This is the trailing arm that carries one road wheel of a 1/35 model tank. There are ten per tank, 5,000 a year, and one shape should serve both sides of the hull.

Measure from the pivot axis and from the face of the hull's bearing flange, outward. The axle lies 13.5 mm from the pivot. The pivot shaft is 1.5 mm wire, bent outside the flange to an L with a 1.6 mm bend radius. Its leg points at the axle, ends 4.6 mm from the pivot, and has its centre line 2.0 mm out. It must turn the arm.

The wheel runs on a 1.5 mm pin bonded into the arm and needs a seat 5.3 mm out. The wheel's rim starts 3.8 mm out, but its dish is open within 6 mm of the axle.

The arm swings 62 degrees. Allow for 10 N at the wheel, acting 9.0 mm out, when the tank drops off a ledge.

Five thousand a year for a small plain shape points to moulding. Polystyrene can be bonded to both wires.

The arm is a 2.7 mm plate, 2.7 mm in radius at the pivot and 2.2 at the axle. With 0.1 mm of clearance at the flange it ends 2.8 mm out, 1.0 mm short of the wheel's rim.

A 1.6 mm slot in the outer face takes the shaft's leg, so torque passes through its flanks and not through glue alone. The hole at the pivot is lengthened by 0.8 mm toward the axle to make room for the wire's bend. The arm is symmetrical about its length, so it fits either side.

A tapered boss reaches into the wheel's dish and holds the pin over 3.2 mm. At its root, 10 N acts 6.2 mm away: 62 N mm on a section modulus of 4.9 mm³ is 13 MPa. The slotted end needs a drop test.

The model, in FreeCAD:

```python
"""Swing arm. z = 0 is its inner face, 0.1 mm out from the bearing flange; sizes named _Y count from the middle of the hull, where the flange's face is at 28.0."""

import math

import FreeCAD as App
import Part
from FreeCAD import Vector

BOND = 0.1  # on the diameter of a cemented seat
TRACK_Y = 37
CAP_SEAT = 0.9
AXLE_D = 1.5
AXLE_LENGTH = 8
AXLE_SEAT_Y, END_PLAY = 33.3, 0.2
AXLE_HEAD_Y = TRACK_Y + CAP_SEAT + END_PLAY
ARM_LENGTH = 13.5
ARM_Y, ARM_THICK, ARM_ROOT_R, ARM_TIP_R = 28.1, 2.7, 2.7, 2.2
SHAFT_D = 1.5
SHAFT_LEG = 4.6
SHAFT_LEG_Z = ARM_THICK - SHAFT_D / 2 - 0.05


def rounded_bar(length, r1, r2, z, height):
    """Upright bar around two circles, r1 at the origin and r2 at x = length, joined by their tangents."""
    c = (r1 - r2) / length
    s = math.sqrt(1 - c * c)
    a, b = Vector(r1 * c, r1 * s, z), Vector(length + r2 * c, r2 * s, z)
    d, e = Vector(length + r2 * c, -r2 * s, z), Vector(r1 * c, -r1 * s, z)
    wire = Part.Wire([
        Part.LineSegment(a, b).toShape(),
        Part.Arc(b, Vector(length + r2, 0, z), d).toShape(),
        Part.LineSegment(d, e).toShape(),
        Part.Arc(e, Vector(-r1, 0, z), a).toShape(),
    ])
    return Part.Face(wire).extrude(Vector(0, 0, height))


slot, seat = SHAFT_D + BOND, AXLE_SEAT_Y - ARM_Y
arm = rounded_bar(ARM_LENGTH, ARM_ROOT_R, ARM_TIP_R, 0, ARM_THICK)
top_edges = [e for e in arm.Edges if abs(e.CenterOfMass.z - ARM_THICK) < 1e-4]
arm = arm.makeFillet(0.6, top_edges)
boss = Part.makeCone(1.9, 1.7, seat - ARM_THICK + 0.6, Vector(ARM_LENGTH, 0, ARM_THICK - 0.6))
arm = arm.fuse(boss).removeSplitter()

# The shaft's bent leg lies in a slot and keys the arm
arm = arm.cut(rounded_bar(SHAFT_LEG, slot / 2, slot / 2, SHAFT_LEG_Z - SHAFT_D / 2, ARM_THICK))
arm = arm.cut(rounded_bar(0.8, slot / 2, slot / 2, 0, ARM_THICK))

axle_end = AXLE_HEAD_Y - AXLE_LENGTH - ARM_Y
arm = arm.cut(Part.makeCylinder((AXLE_D + BOND) / 2, seat - axle_end, Vector(ARM_LENGTH, 0, axle_end)))

result = arm.removeSplitter()
Part.show(result)
```
